The lower end of an upright hydraulic cylinder needs closing. The barrel is a weldable steel tube of 190 mm outside diameter and 160 mm bore; its lower end is opened out to 166 mm for a depth of 30 mm, with a relief of 161.5 mm above that. Oil presses with up to 160 bar, and with the oil let out the piston sets down on the closure with up to 24 t. The tube's end hangs 80 mm above the floor on a vehicle's wheel module, and at least 60 mm must stay free. The bore is honed after the closure is in. Six go into each vehicle, 72 a year.

Pressure pushes the closure out of the tube: oil seeps round it as far as its fastening, and 16 MPa on a 166 mm circle is 346 kN. A weld holds that without the room that a bolted flange would need, so the base is a plain disc turned from S355 bar, which welds well to the tube.

At 165.8 mm diameter it slides into the 166 mm seat and stops against the step at the relief. It is 40 mm thick, so 10 mm stands out below the tube. The lower rim's chamfer takes 1 mm of that step, and the other 9 mm take a fillet weld with a 6 mm throat all round, loaded with 346 kN / 3130 mm² = 111 MPa. The disc leaves 70 mm to the floor.

As a plate supported at its edge, the disc sees 1.24 × 16 × 83² / 40² = 85 MPa. Both rims have a 1 mm chamfer for entry.

The model, in CadQuery:

```python
"""Cylinder base."""

import cadquery as cq

BASE_D = 166
BASE_H = 40

result = (
    cq.Workplane("XY")
    .circle((BASE_D - 0.2) / 2)
    .extrude(BASE_H)
    .faces("<Z or >Z")
    .edges()
    .chamfer(1)
)
```
